A kitchen robot arm stands on this piece, which joins its hollow column to a bench. The bench has five M5 threads on a 110 mm circle at 0, 60, 120, 240 and 300°. The column is 92 mm outside and 74 mm inside, with M4 threads in its end on an 83 mm circle, every 45° except at 180°, where connectors sit. The two must be concentric. A battery cell, 14.5 mm across and 50.5 mm long, lies inside the column in a stick-on clip with a 20 mm square base. The arm tips the joint with up to 50 N m. The piece must stay within a 140 mm circle and stand flat on the bench in steam and oil mist; 1,000 are needed a year.

The piece is round and needs a true spigot, so it is turned from 6061-T6, drilled and anodised against the damp.

A 126 mm disc leaves 5.2 mm of metal outside the 5.5 mm bench holes. Their M5 heads, 8.5 mm across, clear the column by 4.7 mm. At 50 N m the most loaded bench bolt sees less than 500 N, little for an M5.

The column's screws come from below. Their 8 mm counterbores are 4.5 mm deep, so that the 4 mm heads stay off the bench, and 3.5 mm of the 8 mm disc remains under each head.

A spigot of 73.96 mm, 2.5 mm high, centres the column. Inside it a 68 mm pocket goes down to a 4 mm floor, which gives the battery clip a flat place and lowers the cell.

CAD program (CadQuery, mm):

```python
"""Foot."""

import math
import cadquery as cq

FIT = 0.04
LEAD = 0.5
CLEAR = {2.5: 2.9, 3: 3.4, 4: 4.5, 5: 5.5, 6: 6.6}
FOOT_D, FOOT_H, FOOT_FLOOR, FOOT_PCD, FOOT_BOLTS = 126, 8, 4, 110, (0, 60, 120, 240, 300)
COLUMN_PCD = 83
COLUMN_SCREWS = (0, 45, 90, 135, 225, 270, 315)
FOOT_SCREW_Z = 4.5
PILOT_H = 2.5
CASE_D = 74


def circle(pcd, angles):
    return [(pcd / 2 * math.cos(math.radians(a)), pcd / 2 * math.sin(math.radians(a))) for a in angles]


foot = (
    cq.Workplane("XY")
    .circle(FOOT_D / 2)
    .extrude(FOOT_H)
    .faces("<Z").edges().chamfer(LEAD)
    .faces(">Z").edges().chamfer(1)
)

pilot = (
    cq.Workplane("XY", origin=(0, 0, FOOT_FLOOR))
    .circle((CASE_D - FIT) / 2)
    .extrude(FOOT_H + PILOT_H - FOOT_FLOOR)
)
recess = (
    cq.Workplane("XY", origin=(0, 0, FOOT_FLOOR))
    .circle((CASE_D - 6) / 2)
    .extrude(FOOT_H + PILOT_H - FOOT_FLOOR)
)
foot = foot.union(pilot).cut(recess).faces(">Z").edges().chamfer(LEAD)

foot = (
    foot.copyWorkplane(cq.Workplane("XY"))
    .pushPoints(circle(FOOT_PCD, FOOT_BOLTS)).circle(CLEAR[5] / 2).cutBlind(FOOT_H)
    .pushPoints(circle(COLUMN_PCD, COLUMN_SCREWS)).circle(CLEAR[4] / 2).cutBlind(FOOT_H)
    .pushPoints(circle(COLUMN_PCD, COLUMN_SCREWS)).circle(8 / 2).cutBlind(FOOT_SCREW_Z)
)

result = foot
```
